The tiller of a pallet truck needs a handle on each side of its head, for a gloved hand. 400 a year.

Sizes are from the tiller arm's centre line and along the arm from its pivot.
- The arm is a steel tube with flat sides, 25 mm from the centre line. The handle starts from that side, at 228 mm.
- A plastic head closes round arm and handles. It has round openings of 25.4 mm for the handle at 228 and 372 mm. At 372 mm its outside is 42 mm from the centre line, and leads pass through its inner 12 mm.
- At 300 mm the head is 67 mm from the centre line. Leave 100 mm from there for the hand.
- Nothing may reach further out than 230 mm.
- It must bear 500 N at its outer end, with only the joint at the arm holding it.

The two openings are 144 mm apart, so one tube bent through 180° on a 72 mm radius joins them, with no joint where the hand lies. The openings ask for a tube of 25 mm.

The first leg runs 90 mm out from the arm. The loop then ends 199.5 mm from the centre line and leaves 107 mm for the hand. The return leg is 85 mm long, so it stops 30 mm from the centre line: 12 mm inside the head, and clear of the leads.

Only the lower end is welded. 500 N at 162 mm gives 81 N m, and on a 2 mm wall that is 105 MPa, less than half of what S235 bears. The bend is nearly three diameters in radius, which is gentle for such a wall.

The part in CadQuery (millimetres):

```python
"""Grip. Origin: where it leaves the arm, along +y."""

import cadquery as cq

GRIP_D = 25
GRIP_WALL = 2
GRIP_R = 72
GRIP_OUT = 90
GRIP_BACK = 85

path = (
    cq.Workplane("YZ")
    .moveTo(0, 0)
    .lineTo(GRIP_OUT, 0)
    .threePointArc((GRIP_OUT + GRIP_R, GRIP_R), (GRIP_OUT, 2 * GRIP_R))
    .lineTo(GRIP_OUT - GRIP_BACK, 2 * GRIP_R)
)

grip = (
    cq.Workplane("XZ")
    .circle(GRIP_D / 2)
    .circle(GRIP_D / 2 - GRIP_WALL)
    .sweep(path)
)

result = grip
```
